- Stiffens an arched plastic arm that would otherwise give by about 1 mm under its 0.4 N load.
- Datum: an M2 screw through the mast's flat rear face; u up the mast, v out from it.
- At the screw it is clamped between the mast, at v = 0, and the arm, whose seat is at v = 1.
- The far end bonds to the arm's inner face, a flat 14 mm wide running from u = 8.9, v = 15.7 down to u = 3.3, v = 19.6.
- Keep clear of screw tips that reach in to v = 18.1 between u = −8 and u = −2, and of their steel nut plate, which reaches in to v = 18.7 between u = −8.8 and u = −1.3.
- Below u = −11 the mast bends away, and the space is free down to u = −25.
- Both neighbours are PVC.
- 1,000 a year, for dry rooms.

This part gives the arm a second path back to the mast, so that the two strips form a closed loop. It is 1 mm PVC, which fills the gap at the screw and takes solvent cement at both ends. Cement matters because a single screw would let it swivel.

The strip is 8 mm wide, die-cut and bent hot. It runs 21.1 mm down from its upper end (22.5 mm to the sharp corner of the bend), turns out and up, steepens, and ends in a 7 mm tab folded back to lie along the arm's sloping flat. About 4.6 mm of the tab is flat after its bend, which gives 8 × 4.6 mm of bond. The steep third leg passes inside the switch's screw tips and nut plate. At u = −2 it clears the tips by only 0.1 mm, and 1° of error in the first bend can move it by 0.4 mm, so each strip must be tried there, with the switch slid fully up, before it is cemented.

A 2.2 mm hole, 4 mm from the upper end, takes the shared screw. The bends are flexible themselves, so the gain in stiffness has to be measured.

The model, in FreeCAD:

```python
"""Brace. The origin is the middle of the strip's upper end; y runs down the mast and z out from it, so the brief's u = 4 - y and v = z + 0.5."""

import math
import FreeCAD as App
import Part
from FreeCAD import Vector

PVC = 1  # thickness of the strips
M2_CLEAR = 2.2
MODULE = 0.5
PINION_SHIFT = 0.4
PINION_TEETH, GEAR_TEETH = 10, 44
CENTRES = MODULE * ((PINION_TEETH + GEAR_TEETH) / 2 + PINION_SHIFT)  # from the wheels' axle up to the motor's shaft
MOTOR_FLATS = 10
CHASSIS_H = 11
CHASSIS_FRONT = -11
SEAT_LAYERS = 2
DECK = CENTRES - MOTOR_FLATS / 2 - SEAT_LAYERS * PVC
LEDGE = DECK - CHASSIS_H + PVC  # underside of the mast's foot, measured from the wheels' axle
MAST_FRONT = CHASSIS_FRONT
MAST_LEGS = [(21, 0), (11, 60), (30, 85), (39, 59)]
ARM_SCREW_AT = 11  # up the mast's third leg
ARM_TAIL = 5
ARM_LEGS = [(16, 85), (12, 5), (13, -60), (12, -95)]
BRACE_W, BRACE_TAIL, BRACE_TAB = 8, 4, 7
BRACE_DOWN, BRACE_OUT, BRACE_RISE, BRACE_RADII = (22.5, -95), (18, 31), 63, [1.5, 8, 4]


def polar(length, degrees):
    """A vector in the YZ plane, its angle measured from y towards z."""
    return Vector(0, length * math.cos(math.radians(degrees)), length * math.sin(math.radians(degrees)))


def on_leg(legs, k, at):
    """A place on the middle plane of a strip's leg k, in the strip's own frame: y along the leg, z square to it."""
    first = legs[0][1]
    spot = polar(at, legs[k][1] - first)
    for length, heading in legs[:k]:
        spot = spot + polar(length, heading - first)
    return App.Placement(spot, App.Rotation(Vector(1, 0, 0), legs[k][1] - first))


def strip_section(legs, radii, thickness):
    """The edge of a bent strip that starts at the origin along y."""
    turns = [b[1] - a[1] for a, b in zip(legs, legs[1:])]
    setbacks = [0, *((r + thickness / 2) * math.tan(math.radians(abs(t) / 2)) for r, t in zip(radii, turns)), 0]
    sides, ends = [], []
    for side in (thickness / 2, -thickness / 2):
        corner, flats, edges = Vector(), [], []
        for k, (length, heading) in enumerate(legs):
            way = heading - legs[0][1]
            flats.append([corner + polar(side, way + 90) + polar(s, way) for s in (setbacks[k], length - setbacks[k + 1])])
            corner = corner + polar(length, way)
            if k:
                a, b, turn = flats[k - 1][1], flats[k][0], turns[k - 1]
                rise = a.distanceToPoint(b) / 2 * math.tan(math.radians(turn / 4))
                middle = (a + b) * 0.5 + polar(rise, way - turn / 2 - 90)
                edges.append(Part.Arc(a, middle, b).toShape())
            edges.append(Part.LineSegment(*flats[k]).toShape())
        sides.append(edges)
        ends.append((flats[0][0], flats[-1][1]))
    start, end = [Part.LineSegment(a, b).toShape() for a, b in zip(*ends)]
    return Part.Face(Part.Wire([*sides[0], end, *reversed(sides[1]), start]))


MAST = App.Placement(Vector(0, MAST_FRONT, LEDGE + PVC / 2), App.Rotation())
ARM_SCREW = MAST * on_leg(MAST_LEGS, 2, ARM_SCREW_AT)
ARM = ARM_SCREW * App.Placement(Vector(0, -ARM_TAIL, -2 * PVC), App.Rotation())
BRACE = ARM_SCREW * App.Placement(Vector(0, BRACE_TAIL, -PVC), App.Rotation(Vector(1, 0, 0), 180))
BRACE_BEND = (BRACE * on_leg([BRACE_DOWN, BRACE_OUT], 1, BRACE_OUT[0])).Base
BRACE_GAP = -(ARM * on_leg(ARM_LEGS, 2, 0)).inverse().multVec(BRACE_BEND).z - PVC
BRACE_LEGS = [BRACE_DOWN, BRACE_OUT, (BRACE_GAP / math.sin(math.radians(BRACE_RISE - ARM_LEGS[2][1])), BRACE_RISE), (BRACE_TAB, ARM_LEGS[2][1] + 180)]
BRACE_HOLES = [(0, BRACE_TAIL, 0, M2_CLEAR)]
width = BRACE_W
legs = BRACE_LEGS
radii = BRACE_RADII
holes = BRACE_HOLES

section = strip_section(legs, radii, PVC)
strip = section.translated(Vector(-width / 2, 0, 0)).extrude(Vector(width, 0, 0))
for leg, at, x, d in holes:
    hole = Part.makeCylinder(d / 2, 2 * PVC, Vector(x, 0, -PVC))
    strip = strip.cut(hole.transformed(on_leg(legs, leg, at).toMatrix()))

result = strip
Part.show(result)
```
